Make the upper half of the carrying handle of a pool robot, 60,000 a year. Someone heaves the robot out full of water, which pulls 250 N straight up at the grip, 163 mm forward of the origin. From the robot's middle plane and that origin, 4.2 x 19 mm screws come up through the flat deck at 100 mm across and 131 forward, and at 112 across and 113 forward, on both sides; 9.5 mm of each stands above the deck. A lower half closes the handle along a seam 32 mm above the deck in the middle and 3 mm at the ends, with two 3.5 mm screws at 32 across and 161 forward. The handle goes under water and lies in the sun.

A solid grip would sink in and cool slowly, so the handle is two hollow halves. This is the upper one, moulded in ASA for the sun, with a 2.5 mm wall. It arches over 264 mm, rises 45 mm above the deck and is 28 mm wide at the grip.

With both halves sharing the pull and the ends held, the grip sees 250 x 200 / 8 = 6,250 N mm. The halves bend side by side and not as one tube, which gives about 20 MPa. The pull lies ahead of the feet and pries them about their rear edge, 104 mm forward. The front pair of screws then takes 250 x 59 / (2 x 27) = 273 N each. Long bosses reach right down to the deck, so these screws bite into the half that carries the load.

Two shorter bosses hold the lower half. Two 3 mm vents in the top let the air out of the grip as it floods. All bosses lie in the core, and the mould needs no slides.

CAD program (FreeCAD, mm):

```python
"""Upper half of the handle. x runs across from the robot's middle plane, y forward from the origin, and z up, with the deck at z = 239."""

import math
import FreeCAD as App
import Part
from FreeCAD import Vector

WALL = 2.5
FIT_DRAFT = 0.55
BOTH = (-1, 1)
BOSS_D = 8.4
PILOT = 3.3
SMALL_BOSS_D = 7
SMALL_PILOT = 2.8
WELL_Z = 239
HANDLE_HALF = [(0, 149, 177, 260, 284, 3.5, 271), (30, 147, 175, 259, 283, 3.5, 270), (58, 141, 169, 255, 280, 3.5, 267), (79, 124, 161, 245, 275, 3.5, 260),
               (100, 104, 151, 229, 266, 3, 250), (114, 104, 141, 226, 256, 3, 243.5), (132, 106, 128, 226, 246, 3, 242)]
HANDLE_ROWS = [(-r[0], *r[1:]) for r in HANDLE_HALF[:0:-1]] + HANDLE_HALF
HANDLE_END = 12
FOOT_SCREWS = [(100, 131), (112, 113)]              # across, forward
GRIP_SCREW, GRIP_SEAT_Z, GRIP_VENT = (32, 161), 266.5, (42, 167)


def post(x, y, z0, z1, d, draft=FIT_DRAFT):
    lean = (z1 - z0) * math.tan(math.radians(draft))
    return Part.makeCone(d / 2, d / 2 - lean, z1 - z0, Vector(x, y, z0))


def spline(points, start, end):
    """A cubic curve through points at parameters 0, 1, 2..., with the derivatives start and end at its ends."""
    last = len(points) - 1
    poles = [points[0], points[0] + start * (1 / 3), *points[1:-1], points[-1] - end * (1 / 3), points[-1]]
    # the inner poles settle where the curve meets the points
    for _ in range(40):
        for k in range(1, last):
            before = 1 / 4 if k == 1 else 1 / 6
            after = 1 / 4 if k == last - 1 else 1 / 6
            poles[k + 1] = (points[k] - poles[k] * before - poles[k + 2] * after) * (1 / (1 - before - after))
    curve = Part.BSplineCurve()
    curve.buildFromPolesMultsKnots(poles, [4] + [1] * (last - 1) + [4], [float(k) for k in range(last + 1)], False, 3)
    return curve.toShape()


def section(x, y0, y1, z0, z1, n, mid, slope):
    """The outline across X at x, above mid: y0 to y1 wide at height mid, up to z1 high. n: 2 an ellipse, 3 full, 6 nearly square. It tilts in from mid by slope, the draft."""
    y, half, high = (y0 + y1) / 2, (y1 - y0) / 2, z1 - mid
    tilt = min(slope * high, 0.6 * half)
    fine = []
    for k in range(401):
        t = k * math.pi / 400
        rise = abs(math.sin(t)) ** (2 / n) if 0 < k < 400 else 0
        across = math.copysign(abs(math.cos(t)) ** (2 / n), math.cos(t))
        fine.append(Vector(x, y + (half - tilt * rise) * across, mid + high * rise))
    run = [0]
    for a, b in zip(fine, fine[1:]):
        run.append(run[-1] + (b - a).Length)
    points, i = [fine[0]], 0
    for k in range(1, 12):
        s = run[-1] * k / 12
        while run[i + 1] <= s:
            i += 1
        points.append(fine[i] + (fine[i + 1] - fine[i]) * ((s - run[i]) / (run[i + 1] - run[i])))
    points.append(fine[-1])
    start, end = [Vector(0, -tilt, way * high).normalize() * (run[-1] / 12) for way in (1, -1)]
    return Part.Wire([spline(points, start, end), Part.LineSegment(Vector(x, y0, mid), Vector(x, y1, mid)).toShape()])


def rounded(s, depth):
    """Rows that close the end s over depth with a dome."""
    x, y0, y1, z0, z1, n, mid = s
    y, out = (y0 + y1) / 2, []
    for f in (0.12, 0.2, 0.3, 0.4, 0.5, 0.6, 0.7, 0.8, 0.87, 0.93, 0.97, 0.99, 1):
        out.append((x + depth * (1 - math.sqrt(1 - f * f)), y + (y0 - y) * f, y + (y1 - y) * f, mid + (z0 - mid) * f, mid + (z1 - mid) * f, n, mid))
    return out


def even(rows):
    """Rows at even steps, on curves that pass through the given ones and never overshoot them: a loft through uneven sections bulges."""
    steps = [math.hypot(b[0] - a[0], max(abs(v - u) for u, v in zip(a[1:5], b[1:5]))) for a, b in zip(rows, rows[1:])]
    rates = [[(v - u) / h for u, v in zip(a, b)] for a, b, h in zip(rows, rows[1:], steps)]
    slopes = [rates[0], *([2 * p * q / (p + q) if p * q > 0 else 0 for p, q in zip(a, b)] for a, b in zip(rates, rates[1:])), rates[-1]]
    out, count = [], min(max(round(sum(steps) / 15), 20), 40)
    for i in range(count):
        s, k = i * sum(steps) / (count - 1), 0
        while k < len(steps) - 1 and s > steps[k]:
            s, k = s - steps[k], k + 1
        t, h = s / steps[k], steps[k]
        out.append([(1 + 2 * t) * (1 - t) ** 2 * a + t * (1 - t) ** 2 * h * p + t * t * (3 - 2 * t) * b + t * t * (t - 1) * h * q
                    for a, b, p, q in zip(rows[k], rows[k + 1], slopes[k], slopes[k + 1])])
    return out


def laid(rows, wall):
    if wall:
        near = [(rows[max(k - 1, 0)], rows[min(k + 1, len(rows) - 1)]) for k in range(len(rows))]
        rows = [(r[0], *(r[i] + wall * math.hypot(1, (b[i] - a[i]) / (b[0] - a[0])) * (1 if i % 2 else -1) for i in range(1, 5)), *r[5:])
                for r, (a, b) in zip(rows, near)]
    for way in (1, -1):
        first, *rest = rows[::way]
        first = (first[0] + way * wall, *first[1:])
        rows = (rounded(first, way * (HANDLE_END - wall)) + rest)[::way]
    return even(rows)


def body(rows, wall=0.0, draft=1.5):
    """A smooth solid along X through rows (x, y0, y1, z0, z1, n, mid), above mid, with a dome at each end.
    With wall: the room inside, which reaches 1 past mid."""
    rows = [(*r[:6], r[6] - bool(wall)) for r in laid(rows, wall)]
    near = [(rows[max(k - 1, 0)], rows[min(k + 1, len(rows) - 1)]) for k in range(len(rows))]
    steep = [min(math.hypot(1, max(abs(b[1] - a[1]), abs(b[2] - a[2])) / (b[0] - a[0])), 4) for a, b in near]
    wires = [section(*r, math.tan(math.radians(draft)) * s) for r, s in zip(rows, steep)]
    return Part.makeLoft(wires, True, False, False, 8)


def handle_bosses():
    feet = [post(s * x, y, WELL_Z, 280, BOSS_D - 0.6, -FIT_DRAFT) for x, y in FOOT_SCREWS for s in BOTH]
    return feet + [post(s * GRIP_SCREW[0], GRIP_SCREW[1], GRIP_SEAT_Z + WALL, 290, SMALL_BOSS_D - 0.4, -FIT_DRAFT) for s in BOTH]


handle = body(HANDLE_ROWS).cut(body(HANDLE_ROWS, WALL))
core = body(HANDLE_ROWS, WALL / 2).fuse([
    Part.makeBox(280, 90, 21, Vector(-140, 100, 230)),
    Part.makeBox(100, 20, 18, Vector(-50, 155, 260)),
])
handle = handle.fuse([boss.common(core) for boss in handle_bosses()]).removeSplitter()
holes = [post(s * x, y, WELL_Z, WELL_Z + depth, PILOT + 0.15) for (x, y), depth in zip(FOOT_SCREWS, (22, 14)) for s in BOTH]
holes += [post(s * GRIP_SCREW[0], GRIP_SCREW[1], GRIP_SEAT_Z + WALL, 280.5, SMALL_PILOT + 0.1) for s in BOTH]
# vents let the air out of the grip
holes += [Part.makeCylinder(1.5, 15, Vector(s * GRIP_VENT[0], GRIP_VENT[1], 275)) for s in BOTH]

result = handle.cut(holes)
Part.show(result)
```
